- Backs up a valve's gate: balls spread it from a carriage onto the rear seat.
- Datum: port axis, at the carriage's face.
- Seat: flat ring, 37 to 52 mm across, 7.1 mm away. Spread 1.6 mm, the plate stays 0.1 mm short of it when centred.
- Twelve 7 mm balls stand 2 mm out of the carriage. Spread, they sit at (±9, -15), (±17, -10), (±13, -1), (±21, 1), (±16, 9), (±8, 14); before that, 5.5 mm further along +y.
- Carriage: 10 mm thick, with a slot 16 mm wide round the axis.
- The gate's 7.9 mm post passes through. A 12 mm spring on it pulls the plates together, seated 8 mm inside the carriage.
- A 7.8 mm stop peg enters at (0, -13.5).
- 780 N in all. The space between the plates must pump out.
- Dry vacuum, 150 °C. 400 a year.

Rolling balls would dent soft stainless, so the plate is 17-4PH, turned, then aged to 34 HRC after its tracks are milled.

- Thickness follows from the seat: 7.1 - 1.6 - 0.1 = 5.4 mm. The disc is 52 mm across, like the seat.
- Each track has a 4 mm radius, close to the ball's 3.5 mm, to spread its 65 N. It starts deep enough for the plate to lie on the carriage, climbs at 30° over a round crest, and ends on a flat 0.4 mm deep. On the flat, no load can push the ball back.
- A hub, 15.8 mm across, reaches 9.5 mm into the carriage's slot. Its 13 mm cup holds the spring, so the spring adds nothing to the stack.
- Two 8 mm holes go through at y = ±13.5. One takes the peg; the space between the plates is pumped through the other.

The model, in CadQuery:

```python
"""Backing plate."""

import math
import cadquery as cq

SEAT_PROUD = 0.4
EDGE = 0.4
CASE_T = 30
WALL = 2.5
GATE_D = 52
SEAT_CLEAR = 0.2  # plates and balls lock as a rigid stack, which must never wedge between the seats
LOCK = 5.5
LIFT = 1.6
RAMP_ANGLE, CREST_R, TRACK_D, RESERVE = 30, 2.5, 8, 1  # shut, the balls have the reserve of flat on either side
BALL_D, BALL_ROW = 7, [(9, -15), (17, -10), (13, -1), (21, 1), (16, 9), (8, 14)]
CARRIAGE_T = 10
HUB_D, HUB_H, HUB_PLAY, CUP_D, CUP_FLOOR = 16, 9.5, 0.2, 13, 8
PEG_HOLE = 8
PEG_Y = -13.5
POST_D = 8
INSIDE = CASE_T - 2 * WALL
SEAT_GAP = INSIDE - 2 * SEAT_PROUD
DISC_T = (SEAT_GAP - SEAT_CLEAR - CARRIAGE_T) / 2 - LIFT  # spread and centred, the plate stays half of SEAT_CLEAR off its seat
BALL_SUNK, RAMP, TRACK_OFFSET = (CARRIAGE_T - BALL_D) / 2, math.radians(RAMP_ANGLE), (TRACK_D - BALL_D) / 2
REST_Y, REST_Z = LOCK + TRACK_OFFSET * math.sin(RAMP), -BALL_SUNK - TRACK_OFFSET * math.cos(RAMP)
FLAT_Z, TRACK_BEND = -BALL_SUNK - LIFT - TRACK_OFFSET, CREST_R + TRACK_D / 2
CREST_Y = REST_Y - (REST_Z - FLAT_Z) / math.tan(RAMP)
BALLS, PEG_HOLES = [(side * x, y) for side in (1, -1) for x, y in BALL_ROW], [(0, PEG_Y), (0, -PEG_Y)]


def ball_track():
    """The groove in a plate's inner face: a flat where the ball locks, a round crest, and a ramp down to where it rests."""
    bend = TRACK_BEND * math.tan(RAMP / 2)
    path = (
        cq.Workplane("YZ")
        .moveTo(-RESERVE, FLAT_Z)
        .lineTo(CREST_Y - bend, FLAT_Z)
        .tangentArcPoint((CREST_Y + bend * math.cos(RAMP), FLAT_Z + bend * math.sin(RAMP)), relative=False)
        .lineTo(REST_Y, REST_Z)
    )
    groove = cq.Workplane("XZ", origin=(0, -RESERVE, FLAT_Z)).circle(TRACK_D / 2).sweep(path)
    end = cq.Workplane("XY").sphere(TRACK_D / 2, angle3=180).rotate((0, 0, 0), (0, 1, 0), 90)
    flat_end = end.rotate((0, 0, 0), (1, 0, 0), 180).translate((0, -RESERVE, FLAT_Z))
    rest_end = end.rotate((0, 0, 0), (1, 0, 0), RAMP_ANGLE).translate((0, REST_Y, REST_Z))
    return groove.union(flat_end).union(rest_end)


track = ball_track()
hub = cq.Workplane("XY", origin=(0, 0, -HUB_H)).circle((HUB_D - HUB_PLAY) / 2).extrude(HUB_H)
plate = (
    cq.Workplane("XY")
    .circle(GATE_D / 2)
    .extrude(DISC_T)
    .edges("%CIRCLE")
    .chamfer(EDGE)
    .union(hub)
    .copyWorkplane(cq.Workplane("XY", origin=(0, 0, DISC_T)))
    .cboreHole(POST_D, CUP_D, CUP_FLOOR + DISC_T)
)
for x, y in BALLS:
    plate = plate.cut(track.translate((x, y, 0)))
plate = (
    plate.copyWorkplane(cq.Workplane("XY", origin=(0, 0, DISC_T)))
    .pushPoints(PEG_HOLES)  # one takes the stop peg; the space between the plates is pumped through the other
    .hole(PEG_HOLE)
)

result = plate
```
